Design the first gear of a toy's drive. It sits on a motor shaft of 0.8 mm that stands 4.8 mm out of the motor's face; a 2.4 mm boss round the shaft is 0.6 mm high. Taking that face as datum, the mating wheel lies from 2.1 to 3.3 mm, with its axis 10.4 mm away. It has 44 teeth of module 0.4, 20 degrees, profile shift −0.4, thinned by 0.1 mm for backlash; its tip circle is 18.2 mm. A stop in the housing stands at 6.0 mm, and has a groove 1 mm wide and 0.5 mm deep across the shaft's line.

The motor runs at 10,000 rpm and gives 0.18 mN m when stalled. The gear runs dry, indoors, and must never slip or creep off the shaft. Quantity: 200,000 a year.

The centre distance settles the tooth count: 2 x 10.4 / 0.4 − 44 = 8. So few teeth have thin roots, so I shift the profile by +0.4, which matches the wheel's −0.4 and keeps the centres. The root circle is then 2.36 mm, and 0.73 mm of wall remains round a 0.9 mm bore.

Tooth load is only 0.18 / 1.6 = 0.11 N. Running dry at 10,000 rpm matters more, and injection-moulded acetal suits that.

Three ribs in the bore, 0.2 mm tight on the diameter, crush against the shaft and grip it without needing a precise hole. The bore is blind, with a 0.8 mm floor, so the pinion stops on the shaft's end at the right depth. At 4.2 mm long it spans 1.4 to 5.6 mm from the motor and covers the whole wheel. The housing's stop is 0.4 mm beyond, and its groove clears a gate mark in the middle of the closed end.

CAD program (build123d, mm):

```python
"""Motor pinion. Closed at z = 0, so that it stops on the end of the motor's shaft.

z = 0 lies 5.6 mm from the motor's face, and z runs towards the motor.
"""

import math
from build123d import *

RIB_PRESS, RIB_ROOM = 0.2, 0.1      # interference on three crush ribs, and play between them, on the diameter
RIB_ROOT = 0.5
RIB_HEIGHT = 0.35
LEAD_IN = 0.3
GRIP = 2.9                  # length of the crush ribs
MODULE = 0.4
PRESSURE_ANGLE = 20
PINION_FORM = (MODULE, 0.4, 1.35, 1.05, 0)
MOTOR_TEETH = 8
SHAFT_CHAMFER = 0.2
MOTOR_SHAFT_D = 0.8
MOTOR_PINION, MOTOR_PINION_FLOOR = 4.2, 0.8


def polar(origin, radius, degrees):
    return origin[0] + radius * math.cos(math.radians(degrees)), origin[1] + radius * math.sin(math.radians(degrees))


PITCH_UP = 6.5
SHOULDER_HEIGHT = 25.05


def seat(centre, d, mouth, floor, lead_in=LEAD_IN, draft=0.0):
    """The room of a round seat: d at its floor, with a lead-in at its mouth."""
    way = 1 if floor > mouth else -1
    r = d / 2 + abs(floor - mouth) * math.tan(math.radians(draft))
    with BuildPart() as room:
        with BuildSketch(Plane.XZ):
            Polygon((0, mouth), (r + lead_in, mouth), (r, mouth + way * lead_in), (d / 2, floor), (0, floor), align=None)
        revolve(axis=Axis.Z)
    return room.part.moved(Location((*centre, 0)))


def crush_ribs(centre, d, start, floor, first=90, press=RIB_PRESS):
    """Three slim ribs in a seat, ramped at their start, which a pin of size d crushes."""
    r = (d - press) / 2
    with BuildPart() as ribs:
        with BuildSketch(Plane.XY.offset(start)):
            with PolarLocations(r - 0.02, 3, first):
                Trapezoid(RIB_ROOT, RIB_HEIGHT, 60, rotation=90, align=(Align.CENTER, Align.MAX))
        extrude(amount=floor - start)
        add(seat((0, 0), 2 * r, start, floor), mode=Mode.SUBTRACT)
    return ribs.part.moved(Location((*centre, 0)))


def toothed(teeth, form):
    """An involute spur gear's face, with a tooth on +x."""
    module, shift, addendum, dedendum, thinning = form
    pitch_r, angle = module * teeth / 2, math.radians(PRESSURE_ANGLE)
    base_r, tip_r, root_r = pitch_r * math.cos(angle), pitch_r + module * addendum, pitch_r - module * dedendum
    thickness = module * (math.pi / 2 + 2 * shift * math.tan(angle)) - thinning

    def half(radius):
        roll = math.acos(min(base_r / radius, 1))
        return math.degrees(thickness / 2 / pitch_r + math.tan(angle) - angle - math.tan(roll) + roll)

    foot_r, step, edges = max(base_r, root_r), 360 / teeth, []
    for k in range(teeth):
        def at(radius, side):
            return polar((0, 0), radius, k * step + side * half(radius))

        for side in (-1, 1):
            edges.append(Edge.make_three_point_arc(*(at(radius, side) for radius in (foot_r, (foot_r + tip_r) / 2, tip_r))))
            if foot_r > root_r:
                edges.append(Edge.make_line(at(root_r, side), at(foot_r, side)))
        edges.append(Edge.make_line(at(tip_r, -1), at(tip_r, 1)))
        edges.append(Edge.make_line(at(root_r, 1), polar((0, 0), root_r, (k + 1) * step - half(root_r))))
    return Face(Wire(edges))


def teeth_between(teeth, form, base, top):
    with BuildPart() as gear:
        extrude(toothed(teeth, form).moved(Location((0, 0, base))), top - base, dir=(0, 0, 1))
    return gear.part


STANCE = Location((0, 0, SHOULDER_HEIGHT)) * Rotation(0, PITCH_UP, 0) * Rotation(90, 0, 0)


def at(place, w=0.0, angle=0.0):
    return STANCE * Location((*place, w), angle)


with BuildPart() as pinion:
    add(teeth_between(MOTOR_TEETH, PINION_FORM, 0, MOTOR_PINION))
    add(seat((0, 0), MOTOR_SHAFT_D + RIB_ROOM, MOTOR_PINION, MOTOR_PINION_FLOOR, SHAFT_CHAMFER), mode=Mode.SUBTRACT)
    add(crush_ribs((0, 0), MOTOR_SHAFT_D, MOTOR_PINION_FLOOR + GRIP, MOTOR_PINION_FLOOR))

result = pinion.part
```
